- Clamps a preloaded bearing pair on a ball screw, through a 12 mm ring. If it works loose, the axis gains play.
- Shaft thread M8 × 1, 6.5 mm long, starting at the ring's face.
- Tightened to 4.9 N m, while a spanner holds the shaft elsewhere.
- Around it: a fixed bore of 18 for the first 0.7 mm, then four screw heads that leave a circle of 22.5 free. The tool comes along the shaft.
- The load reverses with every move, up to 540 N from the motor and 1,450 N at worst, at up to 3,000 rpm.
- The shaft's thread must stay undamaged, so that the bearings can be changed.
- Quantity: 1,500 a year.

Access decides the shape. A 14 mm hexagon takes a socket about 20 across, which passes inside the 22.5 circle; a slotted round nut would need a special tool here. The corners measure 16.2 and turn freely in the 18 bore.

The nut is made from C45 hexagon bar. Its bearing face and thread are cut in one chucking, so the face is square to the thread and doesn't bend the shaft when tightened. A length of 6 uses nearly all the thread there is. Both faces are bevelled at 30° from a 13.6 circle.

Against loosening, a radial M3 hole through one flat takes a set screw, with a soft pad under its point that spares the shaft's thread. The wall there is 3 mm, enough for the screw to hold. A nylon-insert nut would need more length than the thread has.

The model, in OpenSCAD:

```openscad
// Lock nut.

$fn = 96;

SLOPE = 30;
LOCK_NUT_FLATS = 14;
LOCK_NUT_L = 6;
LOCK_THREAD = 8;
NUT_FACE_D = 13.6;
NUT_BEVEL = 1.5;
LOCK_HOLE_D = 3;

eps = 0.01;

face = NUT_FACE_D / 2;
bevel_h = NUT_BEVEL * tan(SLOPE);

module hexagon(flats) {
    circle(r = flats / 2 / cos(30), $fn = 6);
}

difference() {
    intersection() {
        linear_extrude(LOCK_NUT_L)
            hexagon(LOCK_NUT_FLATS);

        // Both faces are bevelled at 30 degrees across the corners
        rotate_extrude()
            polygon([
                [LOCK_THREAD / 2, 0],
                [face, 0],
                [face + NUT_BEVEL, bevel_h],
                [face + NUT_BEVEL, LOCK_NUT_L - bevel_h],
                [face, LOCK_NUT_L],
                [LOCK_THREAD / 2, LOCK_NUT_L]
            ]);
    }

    translate([0, 0, LOCK_NUT_L / 2])
        rotate([-90, 0, 0])
            cylinder(d = LOCK_HOLE_D, h = LOCK_NUT_FLATS / 2 + eps);
}
```
